- Joins a tricycle's fork to its steerer and carries the lower steering bearing.
- Below: the fork's crown, a flat-oval tube 26 mm wide fore and aft and 10 mm thick. It is tilted 7 degrees fore and aft against the steering axis. Welding is possible.
- Above: a plastic bush with a 36 mm flange runs on this part and must meet a smooth, square face.
- The steerer is 25 mm tube with a 1.5 mm wall; its foot can be reamed to 22.2 mm, 22 mm deep.
- Loads: about 200 N of thrust, and 15 N m of steering torque.
- One piece a year.

Two joints have to be made here without a weld bead reaching the bearing face. Mild steel suits both welding and brazing.

The thrust face is 36 mm across, like the bush's flange. It is turned in one chucking with a 22.1 mm spigot, which keeps the two square. The steerer slips over the spigot with 0.1 mm of room and is brazed there, so no bead stands on the face. At 15 N m the 20 mm long joint sees about 1 MPa: 1,357 N over 1,389 mm². A 17 mm bore lightens the spigot.

Underneath, a 26.2 mm slot is milled with the part tilted 7 degrees, so it sits on the crown while the thrust face stays square to the steering axis. The two cheeks left beside the slot reach about 6.6 mm down the crown's higher edge and 3.4 mm down its lower one. The welds go there, clear of the bush.

The model, in build123d:

```python
"""Crown race. z = 0 lies on the crown. Two cheeks straddle the crown and take the welds, clear of the thrust face; the spigot centres the steerer."""

from build123d import *

FORK_LEAN = 7
RACE_D, RACE_T, RACE_CHEEK, RACE_SLOT = 36, 4, 5, 26.2  # two cheeks straddle the fork's crown
RACE_SPIGOT_D, RACE_SPIGOT_L, RACE_BORE = 22.1, 20, 17  # the steerer is brazed onto it
UP = (Align.CENTER, Align.CENTER, Align.MIN)
DOWN = (Align.CENTER, Align.CENTER, Align.MAX)
CROWN_TILT = Rot(0, -FORK_LEAN, 0)

with BuildPart() as race:
    with Locations((0, 0, RACE_T)):
        Cylinder(RACE_D / 2, RACE_T + RACE_CHEEK, align=DOWN)
        Cylinder(RACE_SPIGOT_D / 2, RACE_SPIGOT_L, align=UP)
    chamfer(race.edges().sort_by(Axis.Z)[-1], 0.8)
    with Locations((0, 0, RACE_T + RACE_SPIGOT_L)):
        Hole(RACE_BORE / 2, RACE_SPIGOT_L)
    with Locations(CROWN_TILT):
        Box(RACE_SLOT, 2 * RACE_D, 2 * RACE_CHEEK, align=DOWN, mode=Mode.SUBTRACT)

result = race.part
```
